A wrist motor drives this shaft, which passes the turn on to a tube in the robot's forearm. Heights start at the outer face of a fixed sleeve 110 mm long. It holds a 6005 bearing (25 x 47 x 12) flush at each end and a 25 mm lip seal from 13 to 20 mm. The motor's pinion, 28 teeth of module 2, runs 68 mm from the axis between 115.5 and 133.5 mm. Below the sleeve the tube's spline, 22 teeth of module 1, is engaged from -41 to -17. The tube itself reaches up to -4.8 and floats 0.8 mm each way. Its mouth is 24.5 mm wide, and this shaft must stop it at -4. A second shaft, 12 mm thick in its bearings and 14 mm from -25.5 to 130, runs through the middle at its own speed, in a needle bearing (16 mm outside) and seal at the low end and a 6901 (24 x 6) at the high end; its gear begins at 136 mm. Torque peaks at 11 N m, speed at 2,600 rpm. Yearly need: 400.

Gear, journals and spline are one piece of 16MnCr5, because a second shaft fills the middle and leaves no room for keys. It is turned from both ends, hobbed and case-hardened; then the seats and flanks are ground.

The centre distance gives 40 teeth. They are 16 mm wide and lie inside the pinion's width. The bearing beside the gear rests on a 32 mm shoulder, and a circlip at the sleeve's face holds the other. Its seat is 0.012 mm smaller, at 25.000. A 6005's bore is up to 0.010 mm under 25, so the gear's bearing goes over that seat under a light press and grips hard only on its own.

Inside, the bore is 15 mm and opens to 16 for the needles and seal and to 24 for the 6901. A 19 mm neck behind the spline lets the hob run out, and the 25 mm step above it, at -4, stops the tube. The thinnest place is the spline's root, 19.5 mm over a 16 mm bore, where 11 N m makes only 14 MPa.

The part in build123d (millimetres):

```python
"""Pitch gear shaft."""

import math
from typing import NamedTuple
from build123d import *

PRESS = 0.012  # interference of a bearing ring that turns with its seat
LEAD = 0.5  # lead-in chamfer
WAIST_RADIUS = 3


def polar(radius, angle):
    return radius * math.cos(math.radians(angle)), radius * math.sin(math.radians(angle))


def polygon(plane, points):
    """A closed outline; a third number rounds that corner."""
    with BuildSketch(plane) as sketch:
        with BuildLine():
            Polyline(*[p[:2] for p in points], close=True)
        make_face()
        for x, y, radius in (p for p in points if len(p) == 3):
            fillet(sketch.vertices().sort_by_distance((x, y, 0))[0], radius)
    return sketch.sketch


def spin(points, about=Plane.XY, mode=Mode.ADD):
    """Revolves an outline of (radius, height) round the plane's normal."""
    section = polygon(Plane(about.origin, x_dir=about.x_dir, z_dir=-about.y_dir), points)
    revolve(section, Axis(about.origin, about.z_dir), mode=mode)


def rod(d, start, end, bore=0, mode=Mode.ADD):
    """A cylinder or tube along z."""
    spin([(bore / 2, start), (d / 2, start), (d / 2, end), (bore / 2, end)], mode=mode)


class Turned(NamedTuple):
    """A lathe part's outside and inside as (radius, z), both from the low end up, and its grooves as (diameter, from z, to z).
    bell: the radius that rounds the bore's high end. waist: a groove with round corners."""
    outer: list
    inner: list = None
    grooves: tuple = ()
    bell: float = 0
    waist: tuple = ()

    def section(self):
        mouth, *rest = (self.inner or [(0, self.outer[0][1]), (0, self.outer[-1][1])])[::-1]
        return [*self.outer, (*mouth, self.bell) if self.bell else mouth, *rest]


def steps(start, *runs, inside=False, lead=LEAD):
    """A stepped outline from runs of (diameter, z at its end), with a lead-in at both ends."""
    points = []
    for d, end in runs:
        points += [(d / 2, start), (d / 2, end)]
        start = end
    (r0, z0), (r1, z1), out = points[0], points[-1], lead if inside else -lead
    return [(r0 + out, z0), (r0, z0 + lead), *points[1:-1], (r1, z1 - lead), (r1 + out, z1)]


def bores(start, *runs, lead=LEAD):
    return steps(start, *runs, inside=True, lead=lead)


def turn(t):
    """Adds a lathe part to the part that is being built."""
    spin(t.section())
    for d, start, end in t.grooves:
        rod(d + 20, start, end, bore=d, mode=Mode.SUBTRACT)
    if t.waist:
        d, start, end = t.waist
        spin([(d / 2, start, WAIST_RADIUS), (d, start), (d, end), (d / 2, end, WAIST_RADIUS)], mode=Mode.SUBTRACT)


PRESSURE_ANGLE = math.radians(20)
BACKLASH, SPLINE_PLAY = 0.02, 0.05  # of the module, off each gear and each half of a spline


def flank(module, teeth, backlash=BACKLASH, beyond=1.1):
    """One side of the tooth space that lies on +x, from the root out: a radial foot, then the involute."""
    pitch_r = module * teeth / 2
    base, root, tip = pitch_r * math.cos(PRESSURE_ANGLE), pitch_r - 1.25 * module, pitch_r + beyond * module
    low, points = max(base, root + 0.1 * module), []
    for r in (root, *(low + (tip - low) * (k / 4) ** 1.5 for k in range(5))):
        roll = math.acos(min(base / r, 1))
        angle = (math.pi / 2 + backlash) / teeth + math.tan(roll) - roll - math.tan(PRESSURE_ANGLE) + PRESSURE_ANGLE
        points.append((r * math.cos(angle), r * math.sin(angle)))
    return points


def tooth_space(side):
    """The face between a flank, given in space, and its mirror image."""
    one, other = [Vector(p) for p in side], [Vector(x, -y, z) for x, y, z in side]
    lines = [(other[1], other[0]), (other[0], one[0]), (one[0], one[1]), (one[-1], other[-1])]
    return Face(Wire([*(Edge.make_line(a, b) for a, b in lines), Edge.make_three_point_arc(*one[1::2]), Edge.make_three_point_arc(*other[1::2])]))


class Spur(NamedTuple):
    """Hobbed teeth from z = start to end; one stands on +x."""
    module: float
    teeth: int
    start: float
    end: float
    backlash: float = BACKLASH

    @property
    def tip_d(self):
        return self.module * (self.teeth + 2)

    def space(self):
        return Solid.extrude(tooth_space([(x, y, self.start) for x, y in flank(self.module, self.teeth, self.backlash)]), (0, 0, self.end - self.start))

    def socket(self):
        """The corners of a broached hole that takes these teeth as a spline."""
        side = [(math.hypot(x, y), math.degrees(math.atan2(y, x))) for x, y in flank(self.module, self.teeth, -self.backlash, 1.15)[1:]]
        return [polar(r, 360 * (k + 0.5) / self.teeth + a) for k in range(self.teeth) for r, a in [(r, -a) for r, a in side[::-1]] + side]


def cut_teeth(gear):
    space = gear.space()
    add([Rot(0, 0, 360 * (k + 0.5) / gear.teeth) * space for k in range(gear.teeth)], mode=Mode.SUBTRACT)


WRIST_MODULE = 2
SHAFT_GEAR = 40
QUILL = 110
QUILL_FLANGE = 10
WRIST_JOINT = 160  # from the wrist's centre back to the forearm's end


class Bearing(NamedTuple):
    number: str
    bore: float
    outside: float
    width: float
    inner_ring: float
    ball: float = 0  # not used for this shaft


SHAFT_BEARING, STUB_BEARING = Bearing("6005", 25, 47, 12, 32), Bearing("6901", 12, 24, 6, 15.8)
NEEDLE_D, NEEDLE = 16, 10  # HK1210
QUILL_SEAL = (25, 42, 7)
STUB_SEAL = (12, NEEDLE_D, 3)
SEAL_END = SHAFT_BEARING.width + 1 + QUILL_SEAL[2]
HEAD_SHOULDER, HEAD_RELIEF = 21.5, 1.5  # a 6901's shoulder touches only its outer ring
JOURNAL, NEEDLE_SEAT, HEAD_SEAT = SHAFT_BEARING.bore + PRESS, NEEDLE_D - 2 * PRESS, STUB_BEARING.outside - PRESS
APEX = WRIST_JOINT + QUILL_FLANGE / 2
MITRE_BACK = 29
SHAFT_HEAD = APEX - MITRE_BACK
SHAFT_COLLAR, SHAFT_BORE, CIRCLIP_GROOVE = -4, 15, (23.9, -1.3, 0)  # DIN 471, 25 x 1.2
OUTER_SPLINE = Spur(1, 22, -41, -17, SPLINE_PLAY)
NEEDLE_END = OUTER_SPLINE.start + STUB_SEAL[2] + 0.5 + NEEDLE


def hollow_shaft(head):
    """A spline, a neck for the hob, a circlip groove and two journals, under a head of the given outline. The gear's bearing passes the first journal, which is the smaller."""
    tail = steps(OUTER_SPLINE.start, (OUTER_SPLINE.tip_d, SHAFT_COLLAR), (SHAFT_BEARING.bore, SEAL_END + 2), (JOURNAL, QUILL), (SHAFT_BEARING.inner_ring, QUILL + 2))[:-2]
    shoulder = SHAFT_HEAD - STUB_BEARING.width
    inside = bores(OUTER_SPLINE.start, (NEEDLE_SEAT, NEEDLE_END), (SHAFT_BORE, shoulder - HEAD_RELIEF), (HEAD_SHOULDER, shoulder), (HEAD_SEAT, SHAFT_HEAD))
    return Turned(tail + head, inside, ((19, OUTER_SPLINE.end, SHAFT_COLLAR), CIRCLIP_GROOVE, (24.5, SEAL_END + 2, QUILL - SHAFT_BEARING.width - 2)))


PITCH_TEETH = Spur(WRIST_MODULE, SHAFT_GEAR, QUILL + 6, QUILL + 22)
PITCH_SHAFT = hollow_shaft(steps(QUILL, (SHAFT_BEARING.inner_ring, PITCH_TEETH.start), (PITCH_TEETH.tip_d, PITCH_TEETH.end), (34, SHAFT_HEAD))[2:])

with BuildPart() as shaft:
    turn(PITCH_SHAFT)
    cut_teeth(PITCH_TEETH)
    cut_teeth(OUTER_SPLINE)

result = shaft.part
```
